A steering motor points down, with a pinion on its shaft. Something has to keep the pinion from dropping off.

- Shaft: 25 mm, with an M8 thread in its end. The end stands 1 mm inside the pinion's lower face.
- Pinion: 1 kg, straight teeth, so there is no thrust along the shaft. Its root diameter is 62 mm. The keyway is open at the lower face and reaches 15.8 mm from the axis.
- The key must not be able to fall out either.
- A gearbox housing sweeps past 25 mm below the pinion's face. The part and its M8 bolt head (5.3 mm high) must stay at least 10 mm clear of it.
- The bolt is secured with thread locker and tightened lightly.
- Dry, greased surroundings; 120 a year.

With no gear thrust, the part holds only about 10 N of pinion weight. A plain washer under the end bolt is enough, laser cut from S355 and blackened.

The keyway sets the diameter. It reaches 15.8 mm from the axis, so a 36 mm washer covers its end by 2.2 mm and keeps the key in. It also stays well inside the 62 mm root circle, clear of the teeth.

Because the shaft ends 1 mm short, the washer bears on the pinion and not on the shaft. At 4 mm thick it makes 9.3 mm with the bolt head, which leaves 15.7 mm to the passing gearbox. The 9 mm hole is the normal clearance for M8.

CAD program (CadQuery, mm):

```python
"""Pinion washer."""

import cadquery as cq

THREADS = {3: (0.5, 2.5, 3.4, 5.5, 2, 2.4), 4: (0.7, 3.3, 4.5, 7, 2.8, 3.2), 5: (0.8, 4.2, 5.5, 8, 3.5, 4.7), 6: (1, 5, 6.6, 10, 4, 5.2), 8: (1.25, 6.8, 9, 13, 5.3, 6.8),
           10: (1.5, 8.5, 11, 16, 6.4, 8.4), 12: (1.75, 10.2, 13.5, 18, 7.5, 10.8), 16: (2, 14, 17.5, 24, 10, 14.8), 20: (2.5, 17.5, 22, 30, 12.5, 18)}
CLEAR = {size: row[2] for size, row in THREADS.items()}
outer = 36
inner = CLEAR[8]
thickness = 4

result = (
    cq.Workplane("XY")
    .circle(outer / 2)
    .circle(inner / 2)
    .extrude(thickness)
)
```
